One knob design must fit both ends of a microscope's focus shaft. Measured outward from a 22 mm thrust washer, the 10 mm shaft has a shoulder at 15.5 mm, then M8 thread to 34 mm, all to be covered. The knob holds an M8 lock nut, 13 mm across flats and 9.2 mm high, which is tightened to the shoulder with 4 N m on one side. On the other the knob sits 1.5 mm further out, over a coil spring 15 mm across and 15 mm long. A 35.5 mm cap closes the end: 29.8 mm skirt, 7.5 mm deep, with two 10 mm snap fingers whose beads catch 4.5 mm down. Adjusting keys pass 28 mm from the axis, so stay within 27 mm; a wall stands 2.5 mm inboard of the washer's face. Focusing takes 0.45 N m; 10,000 a year, wiped with alcohol.

With 10,000 a year of one shape, a mould pays, and moulding ABS round the lock nut gives a steel thread and a hexagon that takes the 4 N m.

The knob is 51 mm across at the foot, inside the keys' path, and tapers to 46 mm over 39 mm for draft and grip. At about 24 mm radius, 0.45 N m is 19 N at the fingers. Eighteen shallow flutes keep them from slipping.

Inside, a 20 mm hub meets the thrust washer on the tight side. Its pocket, about 15.7 mm wide and 13.5 mm deep, takes the spring on the other side, where the 1.5 mm offset makes up the 15 mm. The nut's face lies 15.5 mm from the hub's end, so it lands on the shaft's shoulder and no plastic is squeezed.

The outer wall is 3 mm thick at the foot. The cap's fingers catch in two windows that are open toward the shaft side, so both mould halves pull straight and no side core is needed.

The part in build123d (millimetres):

```python
"""Focus knob.

z runs outward from the knob's foot, which on the tight side lies 2 mm inboard of the thrust washer's outer face.
BRAKE_X, SPRING_X, KNOB_X and THREAD_X are measured from the middle of the shaft.
"""

from math import degrees, radians, tan
from build123d import *

BEAD_Z = 5
FINGER_W = 10
SLIT = 2
BRAKE_X = 30.5
JOURNAL_D = 9.97
THREAD_X = 49.5
FRICTION_T = 2
THRUST_T = 1.52
SPRING_D = 15
SPRING_L = 15
SPRING_X = BRAKE_X + FRICTION_T + THRUST_T
DRAG_GAP = 1.5
KNOB_X, KNOB_L, KNOB_D, KNOB_END_D, FLUTES, FLUTE_R = 32, 39, 51, 46, 18, 2
CAP_D = 35.5
CAP_SINK, WELL_D, WELL_Z, WEB, HUB_D = 1.5, 30, 28.5, 2.5, 20
NUT_Z, NUT_H = THREAD_X - KNOB_X, 9.2  # the lock nut moulded into each; its nylon ring holds 0.6 N m or more, so that either knob focuses
UPRIGHT = (Align.CENTER, Align.CENTER, Align.MIN)


def turned(*outline):
    """A round piece from its half section (radius, z)."""
    with BuildPart() as piece:
        with BuildSketch(Plane.XZ):
            Polygon(*outline, align=None)
        revolve(axis=Axis.Z)
    return piece.part


def drafted(d, z0, z1, draft, blend=0):
    """A cone of diameter d at z0 that narrows by its draft toward z1, where its edge may be blended."""
    cone = turned((0, z0), (d / 2, z0), (d / 2 - abs(z1 - z0) * tan(radians(draft)), z1), (0, z1))
    return cone.fillet(blend, cone.edges().filter_by_position(Axis.Z, z1 - 0.01, z1 + 0.01)) if blend else cone


HUB_Z, SPRING_SEAT = SPRING_X - KNOB_X, SPRING_X + SPRING_L - KNOB_X - DRAG_GAP
KNOB_LEAN = (KNOB_D - KNOB_END_D) / 2 / KNOB_L


def knob_hollow():
    """The room inside the knob on the thrust washer's side"""
    r, hub, well, under = KNOB_D / 2 - 3, HUB_D / 2, WELL_D / 2 + 2.2, KNOB_L - CAP_SINK - 2.3
    with BuildPart() as hollow:
        with BuildSketch(Plane.XZ) as section:
            Polygon((0, 0), (r, 0), (r - under * KNOB_LEAN, under + 1.2), (well + 0.2, under), (well - 0.1, WELL_Z - WEB), (hub + 0.3, WELL_Z - WEB), (hub, HUB_Z), (0, HUB_Z), align=None)
            fillet([v for v in section.vertices() if v.X > 0 and v.Y > HUB_Z + 1], 1)
        revolve(axis=Axis.Z)
        add([drafted(SPRING_D + 0.7, HUB_Z, SPRING_SEAT, 0.7), drafted(JOURNAL_D + 0.2, SPRING_SEAT, NUT_Z, 0)])
    return hollow.part


def knob_well(floor):
    """The well for the cap's skirt"""
    return drafted(WELL_D + 0.3, KNOB_L - CAP_SINK, floor, 3)


def knob_windows():
    """Two windows in the well's wall, open toward the thrust washer, under whose edges the cap's fingers catch"""
    under, ledge = WELL_Z - WEB - 1, KNOB_L - CAP_SINK - BEAD_Z + 0.55
    with BuildPart() as windows:
        with BuildSketch(Plane.XY.offset(under)):
            Circle(WELL_D / 2 + 4)
            Rectangle(FINGER_W + 2 * SLIT, KNOB_D, mode=Mode.INTERSECT)
        extrude(amount=ledge - under, taper=3)
        add(knob_well(under), mode=Mode.SUBTRACT)
    return windows.part


def hexagon(flats, z0, z1):
    with BuildPart() as prism:
        with BuildSketch(Plane.XY.offset(z0)):
            RegularPolygon(flats / 2, 6, major_radius=False)
        extrude(amount=z1 - z0)
    return prism.part


def make_lock_nut():
    return hexagon(13, 0, 6.8) + turned((0, 6.8), (6.1, 6.8), (6.1, NUT_H - 0.9), (5.2, NUT_H), (0, NUT_H)) - Cylinder(4, NUT_H, align=UPRIGHT)


seat = KNOB_L - CAP_SINK
with BuildPart() as knob:
    add(drafted(KNOB_D, 0, KNOB_L, degrees(KNOB_LEAN)))
    fillet(knob.edges().group_by(Axis.Z)[-1], 3)
    with BuildPart(mode=Mode.PRIVATE) as flute:
        Cylinder(FLUTE_R, KNOB_L, align=UPRIGHT)
        fillet(flute.edges().group_by(Axis.Z)[0], FLUTE_R - 0.1)
    with PolarLocations(KNOB_D / 2 + 0.65, FLUTES), Locations(Location((0, 0, 4), (0, -degrees(KNOB_LEAN), 0))):
        add(flute.part, mode=Mode.SUBTRACT)
    add([knob_hollow(), knob_windows(), knob_well(WELL_Z), drafted(CAP_D + 1, KNOB_L, seat, 2)], mode=Mode.SUBTRACT)
    with Locations((0, 0, NUT_Z)):
        add(make_lock_nut(), mode=Mode.SUBTRACT)
    Hole(9 / 2)

result = knob.part
```
